Outer skin for the float on top of an underwater vehicle. It protects rigid foam, which will be cut to fit inside and glued in. Datum: the deck's top on the centreline, 280 behind its front edge; aft is plus.

- Side frames: inner faces 170 from the centre, ends at −287 and +260.
- Vertical thrusters, 116 across, stand on the centreline at −137 and 202, open above.
- Camera head at the nose, ahead of the front thruster: it reaches 51.7 to each side at 16 up and must see up and ahead.
- Four knobs, 35 across on M6 studs, at 95 to each side, −203 and 157; they clamp 77.5 up.
- Sensor, 36 across, at 8. Accessory hatch, 64, at 99.
- A rope loop, 168 wide over its ferrules, at −27; the float drops over it.

Sea water, sun, scrapes. 200 a year, at low cost.

At 200 a year a vacuum-forming mould pays, while laminating each skin by hand would not. The foam carries the load, so 1.2 mm ABS is strong enough. That is the average wall after forming: the skin has nearly twice the area of the flat sheet, which must therefore start at about 2.5 mm, and it comes out thinnest in the wells. Plain ABS turns brittle in the sun and would not last, so the sheet is ABS with a layer of ASA co-extruded on its outer face. The layer takes 0.4 of the 2.5 mm and thins with the rest, to about 0.2 mm on average. The foam is glued to the ABS inside.

Forming asks for draft and soft edges. The walls lean 2.6°, the wells have 7 mm lips and the knob dishes 4 mm.

The skin is 576 mm long and 337 mm wide, 1.5 mm clear of each side frame. The tail reaches 288 mm on the centreline, which leaves 25 mm behind the rear thruster's well. The wells are 122 mm across at the deck, 3 mm clear of the ducts, and widen upward. The front one opens into a notch 104 mm wide for the camera, which also widens upward and so clears the head.

After forming, the holes are routed: 38 mm for the sensor, 64 mm for the hatch, a slot of 172 × 10 mm for the loop, and 8 mm for the studs. The rim ends 0.3 mm above the deck, so the foam bears there and not the thin edge.

The model, in build123d:

```python
"""Shell. The deck's top is z = 236, not 0; aft is +y."""

import functools
import math
from itertools import accumulate
from build123d import *

HALF_WIDTH, SIDE_T = 180, 10
INNER = HALF_WIDTH - SIDE_T
DECK_Z = 226
DECK_T = 10
DECK_TOP = DECK_Z + DECK_T
NOSE_Z = 262
FLOAT_ROWS = [(0, 305, -281, 288, 20), (22, 305, -281, 288, 20), (48, 304, -282, 275, 24), (68, 314, -286, 262, 34), (92, 327, -288, 261, 42), (122, 328, -288, 261, 44),
              (152, 324, -288, 260, 44), (166, 318, -286, 257, 42), (168.5, 304, -281, 252, 38)]  # clears the side plates by more than its play on the studs
FLOAT_NOSE_R = 52
FLOAT_DRAFT = 2.6
SHELL_WALL = 1.2  # average after forming; ABS sheet with a layer of ASA on its outer face, against the sun
FLOAT_NOTCH, WELL_R, WELL_LIP, KNOB_LIP, NOTCH_BLEND = 52, 61, 7, 4, 20
KNOBS = [(x, y) for y in (-203, 157) for x in (-95, 95)]
KNOB_D = 35
KNOB_SEAT = 313.5
HATCH_Y, HATCH_D, NECK_HOLE, STUD_HOLE = 99, 64, 38, 8
LOOP_Y = -27
LOOP_TOP = 342
LOOP_SLOT = (172, 10)
LIFT_Y = (-137, 202)
HULL_Y = 8
UP = (Align.CENTER, Align.CENTER, Align.MIN)
X = Vector(1, 0, 0)
Z = Vector(0, 0, 1)


def float_stations(count=41):
    """The rows mirrored about the centreline, their corners cut smooth, at even steps across the crown, with the slopes of crown and tail."""
    rows = [(-r[0], *r[1:]) for r in FLOAT_ROWS[:0:-1]] + FLOAT_ROWS

    def between(a, b, t):
        return tuple(u + (v - u) * t for u, v in zip(a, b))

    for _ in range(5):
        rows = [rows[0], *(between(a, b, t) for a, b in zip(rows, rows[1:]) for t in (0.25, 0.75)), rows[-1]]
    run = [0, *accumulate(math.dist(a[:2], b[:2]) for a, b in zip(rows, rows[1:]))]
    for k in range(count):
        s = run[-1] * k / (count - 1)
        i = min(sum(v <= s for v in run), len(rows) - 1)
        a, b = rows[i - 1], rows[i]
        yield between(a, b, (s - run[i - 1]) / (run[i] - run[i - 1])), math.atan2(b[1] - a[1], b[0] - a[0]), math.atan2(b[3] - a[3], b[0] - a[0])


@functools.cache
def float_body(wall=0.0, below=0.0):
    """The float's outer shape less a wall, reaching that far below the deck's top."""
    lean, foot, ribs = math.tan(math.radians(FLOAT_DRAFT)), DECK_TOP - below, []
    for (x, top, front, rear, tail_r), slope, sweep_back in float_stations():
        inset = wall * (1 + math.cos(slope)) / 2  # keeps the wall even where nose and tail run into the flanks
        x, top, front, rear = x + wall * math.sin(slope), top - wall * math.cos(slope), front + inset, rear - inset / (math.cos(sweep_back) ** 2 if abs(x) < 100 else 1)

        def spot(y, z, way=0):
            return Vector(x * (1 - lean * (z - DECK_TOP) / INNER), y + way * lean * (z - DECK_TOP), z)

        nose_r, tail_r = FLOAT_NOSE_R - wall, tail_r - wall
        nose = [spot(front, top - nose_r, 1), spot(front, top - 0.45 * nose_r, 1), spot(front + 0.45 * nose_r, top, 1), spot(front + nose_r, top, 1)]
        tail = [spot(rear - tail_r, top, -1), spot(rear - 0.45 * tail_r, top, -1), spot(rear, top - 0.45 * tail_r, -1), spot(rear, top - tail_r, -1)]
        toe, heel = spot(front, foot, 1), spot(rear, foot, -1)
        ribs.append(Wire([Edge.make_line(toe, nose[0]), Edge.make_bezier(*nose), Edge.make_line(nose[-1], tail[0]), Edge.make_bezier(*tail),
                Edge.make_line(tail[-1], heel), Edge.make_line(heel, toe)]))
    flare = wall + lean * (LOOP_TOP - DECK_TOP)
    with BuildSketch(Plane((0, 0, LOOP_TOP), -X, -Z)) as wells:
        with Locations([(0, y) for y in LIFT_Y]):
            Circle(WELL_R + flare)
        with Locations((0, LIFT_Y[0])):
            Rectangle(2 * (FLOAT_NOTCH + flare), 160, align=(Align.CENTER, Align.MAX))  # notch for the camera head
        fillet([v for v in wells.vertices() if LIFT_Y[0] - WELL_R < v.Y < LIFT_Y[0] - 1], NOTCH_BLEND - flare)
    with BuildPart() as form:
        add(Solid.make_loft(ribs))
        extrude(wells.sketch, LOOP_TOP - foot + 1, taper=FLOAT_DRAFT, mode=Mode.SUBTRACT)
        fillet([e for e in form.edges().filter_by(GeomType.BSPLINE) if abs(e.center().X) < WELL_R + 5 and e.bounding_box().max.Z > NOSE_Z + 30 and e.bounding_box().size.X < INNER], WELL_LIP - wall)
    return form.part


@functools.cache
def float_form(wall=0.0, below=0.0):
    """The same with the dishes for the knobs."""
    with BuildPart() as form:
        add(float_body(wall, below))
        with Locations([(x, y, KNOB_SEAT - wall) for x, y in KNOBS]):
            Cone(KNOB_D / 2 + 0.3 + 0.7 * wall, KNOB_D / 2 + 6.3 + 0.7 * wall, 20, align=UP, rotation=(0, 0, 90), mode=Mode.SUBTRACT)
        fillet([e for e in form.edges(Select.LAST).filter_by(GeomType.BSPLINE) if e.bounding_box().min.Z > KNOB_SEAT and e.bounding_box().size.Y < 2 * KNOB_D], KNOB_LIP - wall)
    return form.part


def float_openings():
    with BuildSketch(Plane.XY.offset(DECK_TOP - 2)) as openings:
        with Locations((0, HATCH_Y)):
            Circle(HATCH_D / 2)
        with Locations((0, HULL_Y)):
            Circle(NECK_HOLE / 2)
        with Locations((0, LOOP_Y)):
            SlotOverall(*LOOP_SLOT)
        with Locations(KNOBS):
            Circle(STUD_HOLE / 2)
    return openings.sketch


with BuildPart() as shell:
    add(float_form())
    add(float_form(SHELL_WALL, 8), mode=Mode.SUBTRACT)
    extrude(float_openings(), 100, mode=Mode.SUBTRACT)
    split(bisect_by=Plane.XY.offset(DECK_TOP + 0.3))  # the core, not the rim, bears on the deck

result = shell.part
```
